- Shows the oil level in a vacuum pump's boiler, read cold and vented through the filler.
- All levels are above the boiler's floor.
- Held by a plug whose underside is at 47 mm. A hole of 3.1 mm diameter runs up into the plug to 52 mm, and the joint is brazed.
- Hangs in the middle of a filler bore of 11.2 mm, which is open down to 15 mm below the floor.
- The low level, 200 ml, stands at 12 mm; the full level, 270 ml, at 16 mm.
- Oil creeps up in this bore, so a reading is about 2 mm high (estimate).
- It sits in oil and vacuum, and is wiped often.
- 300 a year.

A 3 mm stainless rod fits the plug's hole with 0.05 mm all round for the braze, and leaves 4.1 mm to the filler's wall. It doesn't rust, and wiping doesn't wear off the marks, because they are cut into it.

The rod is 49 mm long. Its upper 5 mm sit in the plug, which puts the tip 3 mm above the boiler's floor, well under the low level.

The marks allow for the creep. Low is 12 + 2 − 3 = 11 mm from the tip, and full is 16 + 2 − 3 = 15 mm. Each is a groove 0.8 mm wide and 0.3 mm deep, with its upper edge at the level. The 4 mm between them stand for 70 ml, so an error of 1 mm means about 18 ml.

CAD program (FreeCAD, mm):

```python
"""Dipstick, upright, with its tip at z = 0, which is 3 mm above the boiler's floor.

FLOOR and FILLER_Z, the filler's upper end, are heights from the pump's inlet face.
"""

import FreeCAD as App
import Part
from FreeCAD import Vector

FLOOR = -519
FILLER_Z = -466
PLUG_IN = 6
DIP_D, DIP_IN, DIP_TIP, DIP_MARKS = 3, 5, FLOOR + 3, (11, 15)  # 200 and 270 ml, from the tip, with the meniscus
DIP_L = FILLER_Z - PLUG_IN + DIP_IN - DIP_TIP


def tube(d, length, wall):
    base = Vector(0, 0, -length)
    outer = Part.makeCylinder(d / 2, length, base)
    return outer.cut(Part.makeCylinder(d / 2 - wall, length, base))


part = Part.makeCylinder(DIP_D / 2, DIP_L)
for z in DIP_MARKS:
    part = part.cut(tube(DIP_D + 1, 0.8, 0.8).translated(Vector(0, 0, z)))

result = part.removeSplitter()
Part.show(result)
```
